This is the outer skin of a hospital robot's cart. It hides the steel frame and the electronics and carries no structural load. Heights are from the floor, and other positions from the arm's vertical axis.

- It rests on steel ballast at 245 mm. The equipment tray clamps it there with four M8 screws, at 185 mm to each side and 290 mm back, and at 65 mm to each side and 440 mm back.
- It is lowered over a welded post that ends in a round plate of 272 mm.
- The equipment is 445 mm wide, reaches 756 mm high and ends 450 mm back. It is lifted 15 mm and slid out to the rear.
- A deck 476 mm wide dips into the top, its skirt ending at 792 mm.
- A round lamp of 276 mm sits in the front at 560 mm, leaning 7 degrees.
- A removable rear cover is held by eight M4 screws.
- Disinfectant and knocks from beds; 100 a year.

At 100 a year, a hollow skin 524 mm wide and almost 590 mm high suits rotational moulding: the tool is simple and the part comes out in one piece. PA6 with a 5 mm wall stands knocks. The process wants even walls and generous curves, so the corners have large radii and the sides are faired. The openings are routed afterwards.

The bottom opening is 280 mm across, which passes the 272 mm plate with 4 mm to spare all round. The back is cut away behind 456 mm and below 775 mm. The tray ends 6 mm inside that plane, and the lifted equipment passes at 771 mm. Above the cut, a strip 16 mm high runs across the back and ties the two sides together.

The deck's opening is 1.5 mm larger than its skirt all round. The lamp's hole has 0.2 mm of radial play. Eight 5 mm holes round the hatch take threaded inserts, because screws driven straight into the plastic would wear out with repeated service.

CAD program (CadQuery, mm):

```python
"""Cart shell."""

import math
import cadquery as cq

CLEARANCE = {2: 2.4, 2.5: 2.9, 3: 3.4, 4: 4.5, 5: 5.5, 6: 6.6, 8: 9, 10: 11}
SHELL_ROWS = ((245, 234, -212, 492, 100), (268, 256, -236, 514, 116), (320, 262, -250, 520, 120), (420, 262, -246, 520, 120),
              (560, 262, -229, 520, 112), (700, 262, -212, 520, 100), (785, 262, -201, 520, 88),
              (820, 259, -191, 517, 79), (834, 249, -177, 505, 69))  # z, half width, front, rear, corner radius
SHELL_WALL, SHELL_EYE, INSERT_HOLE = 5, 140, 5
HATCH_Y, HATCH_TOP, HATCH_LAP = 456, 775, (20, 15)  # the equipment tray slides out through the shell's back
DECK_HALF, DECK_FRONT, DECK_KNEE, DECK_REAR, DECK_REAR_HALF, DECK_CORNER = 238, -166, 470, 700, 205, 58
DECK_SKIRT = 792
DECK_GAP = 1.5
LIGHT_Z = 560
LIGHT_Y = -229
LIGHT_LEAN = 7
LIGHT_RADIUS = 138
TRAY_BOLTS = ((185, 290), (-185, 290), (-65, 440), (65, 440))
PANEL_SIZE = (270, 300)
TRAY_Z = SHELL_ROWS[0][0] + SHELL_WALL


def faired(rows, steps=3):
    """Close rows, each with its rates of change, on the cubic spline that the guide rows steer."""
    guide = [[2 * a - b for a, b in zip(*rows[:2])], *rows, [2 * b - a for a, b in zip(*rows[-2:])]]
    for k, t in [(k, i / steps) for k in range(len(rows) - 1) for i in range(steps)] + [(len(rows) - 2, 1)]:
        weights = ((1 - t) ** 3, 3 * t ** 3 - 6 * t * t + 4, -3 * t ** 3 + 3 * t * t + 3 * t + 1, t ** 3)
        rates = (-3 * (1 - t) ** 2, 9 * t * t - 12 * t, -9 * t * t + 6 * t + 3, 3 * t * t)
        yield [[sum(w * v for w, v in zip(blend, column)) / 6 for column in zip(*guide[k:k + 4])] for blend in (weights, rates)]


LIGHT = cq.Location((0, LIGHT_Y, LIGHT_Z), (90 - LIGHT_LEAN, 0, 0))


def shell_form(wall=0):
    sections = []
    for (z, half, front, rear, corner), (dz, *rates) in faired(SHELL_ROWS):
        side, ahead, behind = (wall * math.hypot(1, rate / dz) for rate in rates[:3])
        outline = cq.Sketch().rect(2 * (half - side), rear - behind - front - ahead).vertices().fillet(corner - side)
        sections.append(outline.moved(cq.Location(cq.Vector(0, (front + ahead + rear - behind) / 2, z))))
    form = cq.Workplane("XY").placeSketch(*sections).loft()
    if wall > 0:
        height = SHELL_ROWS[-1][0] - SHELL_ROWS[0][0] - 2 * wall
        form = form.intersect(cq.Workplane("XY", origin=(0, 0, SHELL_ROWS[0][0] + wall)).circle(800).extrude(height))
    return form


def deck_prism(z, height, gap=0):
    corners = [(DECK_HALF, DECK_FRONT), (DECK_HALF, DECK_KNEE), (DECK_REAR_HALF, DECK_REAR)]
    outline = cq.Workplane("XY", origin=(0, 0, z)).polyline(corners + [(-x, y) for x, y in corners[::-1]]).close()
    if gap:
        outline = outline.offset2D(gap, "intersection")
    return outline.extrude(height).edges("|Z").fillet(DECK_CORNER + gap)


def shell_back(y, z0, z1):
    """All that lies behind y, between two heights."""
    return cq.Workplane("XY", origin=(0, y, z0)).box(600, 120, z1 - z0, centered=(True, False, False))


def rear_cover_screws():
    """On the shell's skin: three in each rear corner, and two over the hatch."""
    rows, y = list(faired(SHELL_ROWS)), HATCH_Y - HATCH_LAP[0] / 2
    places = [cq.Plane(origin=(side * PANEL_SIZE[0] / 2, SHELL_ROWS[4][3], HATCH_TOP + HATCH_LAP[1] / 2),
                       xDir=(-1, 0, 0), normal=(0, 1, 0)) for side in (-1, 1)]
    for (z, half, _, rear, corner), (dz, *_, rate) in rows[8:17:4]:
        sine = (y - rear + corner) / corner
        cosine = math.sqrt(1 - sine * sine)
        places += [cq.Plane(origin=(side * (half - corner + corner * cosine), y, z), xDir=(-side * sine, cosine, 0),
                            normal=(side * cosine, sine, rate / dz * (cosine + sine - 1))) for side in (-1, 1)]
    return places


shell = (
    shell_form()
    .cut(shell_form(SHELL_WALL))
    .cut(deck_prism(DECK_SKIRT - 1, 60, DECK_GAP))
    .cut(cq.Workplane(cq.Plane(LIGHT)).workplane(offset=-25).circle(LIGHT_RADIUS + 0.2).extrude(40))
    .cut(shell_back(HATCH_Y, 0, HATCH_TOP))
)
for place in rear_cover_screws():
    shell = shell.cut(cq.Workplane(place).workplane(offset=1).circle(INSERT_HOLE / 2).extrude(-10))
shell = shell.cut(
    cq.Workplane("XY", origin=(0, 0, TRAY_Z))
    .circle(SHELL_EYE)
    .pushPoints(TRAY_BOLTS)
    .circle(CLEARANCE[10] / 2)
    .extrude(-SHELL_WALL)
)

result = shell
```
